We need a stand for each rear corner of a robotic mower's body, 600 a year. It sits on a flat aluminium lid and holds a plastic guide in which a 20 mm pin slides up 10 mm.

Datum: the lid's top face and the pin's axis, with x fore and aft.
- Lid screws: M5, at x = ±70, y = 0.
- The pin's 30 mm collar rests on the stand, 107 mm above the lid.
- The guide hangs below that seat. It is 28 mm in x, 54 mm in y and 35 mm deep, and is tapped M5 at (8, -21) and (-8, 21). A switch on one face reaches 20 mm from the axis in x.
- An antenna's edge lies 35 mm away in y.

When someone lifts the mower by its tail, each stand takes up to 180 N upward through the guide. Bumps push fore and aft. It works outdoors under a cover.

The stand has to bridge the guide and reach two screws 140 mm apart, so an arch folded from one strip does it. I use 3.04 mm 5052 aluminium, laser-cut and bent, 60 mm wide, which stays 5 mm clear of the antenna.

The top is 52 mm across inside, enough for the guide and its switch. The legs spread to 110 mm at the lid, so a fore-and-aft push goes along them as well as bending them. The feet turn outward, where a driver reaches the screws from above.

The pin passes through a 21 mm hole. That leaves the guide to steer it, not the sheet's edge. Lifting bends the top: taken as a simple beam, 180 × 52/4 = 2,340 N·mm over the 39 mm of metal beside the hole gives about 39 MPa, far below yield.

The part in build123d (millimetres):

```python
"""Rear post."""

from build123d import *

THIN, THICK, HEAVY, PLATE = 1.9, 3.04, 4.76, 6.35
BEND_R = {THIN: 2, THICK: 4, HEAVY: 6, PLATE: 10}
CLEAR = {3: 3.4, 4: 4.5, 5: 5.5, 6: 6.6, 8: 9, 12: 12.5}
BEAM_X = 56
LID_X = 79
LID_SCREW_X = 70
POST_H = 104
POST_W = 60
LIFT_HOLE = 21
LIFT_SCREWS = [(8, -21), (-8, 21)]


def folded(points, thickness):
    """The section of a folded sheet: one face runs through the points, the metal lies to their left."""
    path = [Vector(p) for p in points]
    lefts = [Vector(a.Y - b.Y, b.X - a.X).normalized() for a, b in zip(path, path[1:])]
    mitres = [lefts[0], *((a + b) / (1 + a.dot(b)) for a, b in zip(lefts, lefts[1:])), lefts[-1]]
    other = [p + m * thickness for p, m in zip(path, mitres)]
    face = Face(Wire.make_polygon(path + other[::-1]))
    for k in range(1, len(path) - 1):
        outer, inner = (path[k], other[k]) if lefts[k - 1].cross(lefts[k]).Z > 0 else (other[k], path[k])
        for corner, radius in ((inner, BEND_R[thickness]), (outer, BEND_R[thickness] + thickness)):
            face = face.fillet_2d(radius, [face.vertices().sort_by_distance(corner)[0]])
    return face


with BuildPart() as post:
    extrude(Plane.XZ * folded([(-LID_X, 0), (1 - BEAM_X, 0), (-26, POST_H), (26, POST_H), (BEAM_X - 1, 0), (LID_X, 0)], THICK), amount=POST_W / 2, both=True)
    Hole(LIFT_HOLE / 2, 2 * POST_H)
    with Locations((-LID_SCREW_X, 0), (LID_SCREW_X, 0), *LIFT_SCREWS):
        Hole(CLEAR[5] / 2, 2 * POST_H)

result = post.part
```
